Two halves of an outdoor plastic hood face each other with parallel flat flanks 12 mm apart, and this part fills the gap near each end so that the joint can be clamped. Taking the inner lower clamping post as datum, the 8.7 mm posts stand at 0 and 104 mm outward and at 0 and 75 mm up the slope; at one end of the hood a 24 mm cable bush also passes, 102 mm outward and 27 mm down the slope, and the flanks are flat to 47 mm down and 114 mm up, and outward to 120 mm at the foot and 129 mm at the top, where their rounded ends begin. Each post may carry 410 N of pull in salt spray and sun, and 400 parts are needed a year.

The part is a 12 mm spacer that must stand sun and salt, so it is routed from ASA plate, the full thickness of the gap. Routing needs no mould for 400 a year.

It is 140 × 145 mm, nearly the whole flat height of the flank. When the joint is bent, one edge presses while the far posts pull, and a tall pad gives them the longest lever. Its lower outer corner runs 6 mm past the flat, over the flanks' rounded ends, and bears on nothing there; the posts and the bush lie inside the flat.

Four 9 mm holes pass the 8.7 mm posts, which also locate the pad, so it needs no fixing of its own. The 24 mm hole takes the cable bush and leaves 5.5 mm of plate at the lower edge.

Only one end of the hood has the bush, but both pads get its hole. Both faces are flat and plain, so the same piece turned over fits the other end. The corners are rounded by 2 mm.

The part in build123d (millimetres):

```python
"""Seam pad.

The origin is the pad's middle, X points outward and Y down the slope; the inner lower post is at (-56, 28).
The places of posts, bush and pad below are measured from the hood's middle and up the slope from the flank's foot.
"""

from build123d import *

SLEEVE_HOLE = 9
PAD_L, PAD_W, PAD_T, PAD_X, PAD_UP, PAD_R = 140, 145, 12, 180, 78, 2
SEAM_BOLT_X, SEAM_BOLT_UP = (124, 228), (50, 125)
BUSH_D = 24
BUSH_X = 226
BUSH_UP = 23
SIDES = (-1, 1)
SEAM_HOLES = [(side * x, -up) for side in SIDES for x in SEAM_BOLT_X for up in SEAM_BOLT_UP]

with BuildPart() as part:
    with BuildSketch():
        RectangleRounded(PAD_L, PAD_W, PAD_R)
        with Locations(*[(x - PAD_X, PAD_UP + y) for x, y in SEAM_HOLES if x > 0]):
            Circle(SLEEVE_HOLE / 2, mode=Mode.SUBTRACT)
        with Locations((BUSH_X - PAD_X, PAD_UP - BUSH_UP)):
            Circle(BUSH_D / 2, mode=Mode.SUBTRACT)
    extrude(amount=PAD_T)

result = part.part
```
